A toy quadcopter looks ahead through a camera in its nose. The bezel frames the lens and sets where the camera sits. Distances run forward from the craft's middle, along the lens axis.

- Nose wall: opening 20.8 × 17.2 mm, corner radius 4 mm below and 3.3 mm above. The wall is 0.7 mm thick. Its inner face is at 49.3 mm, measured 5.4 mm above the axis, and leans back 1° going down. The wall is split at that height: the bezel drops in from above, before the upper shell goes on.
- Two ribs stand behind the wall at 47.6 mm, from 10.6 mm off the axis on each side.
- Camera: 8 × 8 mm head with a 7 mm barrel; its shoulder belongs at 48.1 mm. Foam pushes it forward lightly.
- Lens ring: 14.4 mm flange, seated at 50.4 mm, with a 9.2 mm sleeve behind it that ends at 48.7 mm.
- It must go in without screws or adjustment.
- 100,000 a year.

The foam's push can do the fixing, provided that the bezel can't leave through the opening. So it has an ear on each side, 8 mm high and 1.2 mm proud, that bears on the inside of the nose wall. The ears' faces lean 1° like the wall and touch it over their whole height.

The body is 20.5 × 16.9 mm at the front, easy in the opening, and stands 1.2 mm out of the nose with a 0.8 mm rounded edge. I mould it in ABS, which looks clean and takes glue for the ring.

The front has a 14.55 mm recess, 0.8 mm deep, for the ring's flange, and a 9.26 mm bore for its sleeve. The back is hollowed to leave 1 mm at the sides and behind the ring's flange; the front round the recess stays 1.8 mm thick. Round the bore a boss runs back to 48.1 mm, where the corners of the square camera head bear on it. That one face sets the camera's depth.

The model, in FreeCAD:

```python
"""Nose bezel. Z runs forward from the craft's middle, along the lens axis, and Y runs up; LENS_Z and SEAM are heights above the ground. Its ears bear on the inside of the nose wall, and lean as that does."""

import math
import FreeCAD as App
import Part
from FreeCAD import Vector

SEAM = 55
WALL = 0.7
DRAFT = 1
PIN_DRAFT = 0.7
NOSE = 50
LENS_Z, BEZEL_W, BEZEL_H, BEZEL_R, BEZEL_FRONT = 49.6, 20.6, 17, 4, 51.2
BEZEL_BACK, BEZEL_WALL, BEZEL_EAR = 47.8, 1, (1.2, 8)
RING_D, RING_SUNK = 14.4, 0.8
RING_SLEEVE_D = 9.2
CAMERA_X = 48.1
TAN = math.tan(math.radians(DRAFT))


def post(z0, z1, d, draft=PIN_DRAFT):
    """A round post or pin along Z, d across at z1 and growing toward z0 by the draft."""
    base = Vector(0, 0, min(z0, z1))
    if not draft:
        return Part.makeCylinder(d / 2, abs(z1 - z0), base)
    root = d + 2 * abs(z1 - z0) * math.tan(math.radians(draft))
    low, high = (root, d) if z0 < z1 else (d, root)
    return Part.makeCone(low / 2, high / 2, abs(z1 - z0), base)


def rounded_rect(length, width, radius, z):
    """A rectangular wire with round corners, centred on the Z axis."""
    x, y = length / 2 - radius, width / 2 - radius
    corners = []
    for i, (cx, cy) in enumerate([(x, y), (-x, y), (-x, -y), (x, -y)]):
        angles = [math.radians(90 * i + a) for a in (0, 45, 90)]
        corners.append([Vector(cx + radius * math.cos(a), cy + radius * math.sin(a), z) for a in angles])
    edges = []
    for i, corner in enumerate(corners):
        edges.append(Part.LineSegment(corners[i - 1][2], corner[0]).toShape())
        edges.append(Part.Arc(*corner).toShape())
    return Part.Wire(edges)


def drafted(z0, z1, length, width, radius, draft=PIN_DRAFT):
    """A block along Z, length by width at z1 and growing toward z0 by the draft."""
    ends = []
    for z, more in ((z0, abs(z1 - z0) * math.tan(math.radians(draft))), (z1, 0)):
        ends.append(rounded_rect(length + 2 * more, width + 2 * more, radius + more, z))
    return Part.makeLoft(ends, True, True)


floor = BEZEL_FRONT - RING_SUNK
bezel = drafted(BEZEL_BACK, BEZEL_FRONT, BEZEL_W - 0.1, BEZEL_H - 0.1, BEZEL_R)
front_edges = [e for e in bezel.Edges if e.CenterOfMass.z > BEZEL_FRONT - 0.01]
bezel = bezel.makeFillet(0.8, front_edges)

half = BEZEL_EAR[1] / 2
reach = BEZEL_W / 2 + BEZEL_EAR[0]
profile = [(-half, BEZEL_BACK), (half, BEZEL_BACK)]
profile += [(y, NOSE - WALL - (SEAM - LENS_Z - y) * TAN) for y in (half, -half)]
points = [Vector(-reach, y, z) for y, z in profile]
ears = Part.Face(Part.makePolygon(points + points[:1])).extrude(Vector(2 * reach, 0, 0))
bezel = bezel.fuse(ears).removeSplitter()

bezel = bezel.cut(drafted(BEZEL_BACK, floor - BEZEL_WALL, BEZEL_W - 2 * BEZEL_WALL, BEZEL_H - 2 * BEZEL_WALL, BEZEL_R - BEZEL_WALL))
bezel = bezel.fuse(post(floor - BEZEL_WALL, CAMERA_X, RING_SLEEVE_D + 2 * BEZEL_WALL)).removeSplitter()
bezel = bezel.cut(post(BEZEL_FRONT, floor, RING_D + 0.15, 0))
bezel = bezel.cut(post(BEZEL_FRONT, BEZEL_BACK, RING_SLEEVE_D + 0.06, 0))

result = bezel.removeSplitter()
Part.show(result)
```
